An overhead low-voltage cable ends at a substation's roof. Its wedge clamp hangs by a wire bail on the part described here, which is fixed to a steel bracket. Datum: the front edge of the bracket's flat, upright side face, in mm.
- The face runs 40 back from that edge and is 4 thick. It extends well above and below the joint.
- The bail is 5 mm wire bent to an inside radius of 12. It should bear about 36 in front of the edge.
- The cable pulls with 800 N, forward, to the left and slightly down.
- The bail must be hooked on by hand without opening it, and must stay on when the cable swings or goes slack.
- An insulator's skirt hangs 105 above the bail.
- Weather: ice and wind, −45 to +40 °C.
- One on each substation, 300 a year.

An open hook lets the fitter drop the closed bail over its tip, so it is bent from one piece of Ø16 round bar in S235. The straight shank lies along the bracket's side and is welded over the full 40 mm. It then runs forward and turns up through 107° on a centreline radius of 28.

Because the bend goes past a right angle, the tip leans 17° back toward the bracket. The foremost point of the bar is then where the bail should sit: the cable's forward pull draws the bail there from above and from below. The tip ends 42 above that point, which keeps a slack bail on and leaves about 60 under the insulator to pass it over.

The pull acts 44 in front of the bracket's edge and 28 above the shank, 52 mm away in all. Even square to that lever it gives 800 × 52 / 402 = 104 MPa, under half of yield. The hook is painted after welding.

The part in CadQuery (millimetres):

```python
"""Anchor bar.

The origin is on the bar's centre line, level with the bail: 44 in front of the bracket's edge and 8 out from its side face.
Y runs back toward the bracket, Z up. The bail bears on the back of the bar, 8 behind the origin.
"""

import math

import cadquery as cq

ANCHOR_D = 16
ANCHOR_HOOK = ANCHOR_D, [(84, -28), (-10, -28), (12, 42)], 28  # diameter, (y, z) corners of the centre line, bend radius


def bent_rod(d, points, radius):
    start, corner, end = [cq.Vector(*p) for p in points]
    u = (start - corner).normalized()
    v = (end - corner).normalized()
    setback = radius / math.tan(u.getAngle(v) / 2)
    bend_start = corner + u * setback
    bend_end = corner + v * setback

    path = (
        cq.Workplane("YZ")
        .moveTo(start.x, start.y)
        .lineTo(bend_start.x, bend_start.y)
        .tangentArcPoint((bend_end.x, bend_end.y), relative=False)
        .lineTo(end.x, end.y)
    )
    # the first leg runs along Y, so the section lies in XZ
    return cq.Workplane("XZ", origin=(0, start.x, start.y)).circle(d / 2).sweep(path)


result = bent_rod(*ANCHOR_HOOK)  # a hook
```
